A lithium cell holds 140 of these negative electrode sheets, which makes 140 million a year, and together they carry 600 A for six minutes. Each lies in a separator pocket 127 mm wide, 159.4 mm high and 0.088 mm deep, facing positive sheets whose coated field is 121 mm wide and runs from 4 to 155.4 mm above the pocket's bottom, centred; it must overhang that field on all sides, or lithium plates at the edge. At the pocket's top edge a copper ribbon 38 mm wide and 0.018 mm thick, centred 33.5 mm left of the middle, is welded to it, and electrolyte soaks everything.

Copper is the usual choice for the negative side, since it does not alloy with lithium. The sheet is laser-cut from 8 µm foil, which leaves 0.04 mm of the pocket on each face for the graphite coat.

The coated field is 124 x 154.4 mm. It overhangs the positive sheet by 1.5 mm all round, and stays 1.5 mm inside the pocket at the sides and 2.5 mm at the bottom.

At the top a bare margin, 38 mm wide and 2.5 mm high, reaches the pocket's edge, where the ribbon is lap-welded to it. Foil this thin folds easily, so fine ribs are embossed in the margin, 0.03 mm over all.

Each sheet carries 600 / 140 = 4.3 A through 38 × 0.008 = 0.30 mm², or about 14 A/mm². That is high, but the margin is only 2.5 mm long.

CAD program (CadQuery, mm):

```python
"""Anode sheet."""

import cadquery as cq

HEIGHT = 170
BASE = 1.5
FILM = 0.1
LID_T = 2.5
DEPTH = 6
ANODE_FOIL = 0.008
EMBOSS = 0.03
STACK_W = 127
OVERHANG = 1.5
MARGIN = 2.5
SPACER_T = 0.5
TAB_W = 38
TAB_X = 33.5
CAN_Z = 2 * FILM
TOP = CAN_Z + HEIGHT
STACK_Z = CAN_Z + BASE + SPACER_T + FILM
STACK_H = TOP - LID_T - DEPTH - STACK_Z  # height of the separator pocket


def electrode_outline(inset, tab_x):
    """The coated field, and above it the bare margin that takes the tab."""
    x, foot, top = STACK_W / 2 - OVERHANG - inset, MARGIN + inset, STACK_H - MARGIN - inset
    left, right = tab_x - TAB_W / 2, tab_x + TAB_W / 2
    return [(-x, foot), (x, foot), (x, top), (right, top), (right, STACK_H), (left, STACK_H), (left, top), (-x, top)]


ANODE = electrode_outline(0, -TAB_X)
outline = ANODE
foil = ANODE_FOIL

# Only the foil is drawn; its coats fill the rest of its pocket in the separator
sheet = cq.Workplane("XY").polyline(outline).close().extrude(foil / 2, both=True)

# fine embossed ribs stiffen the bare margin; drawn as their envelope
margin = cq.Workplane("XY").polyline(outline[3:7]).close().extrude(EMBOSS / 2, both=True)

result = sheet.union(margin)
```
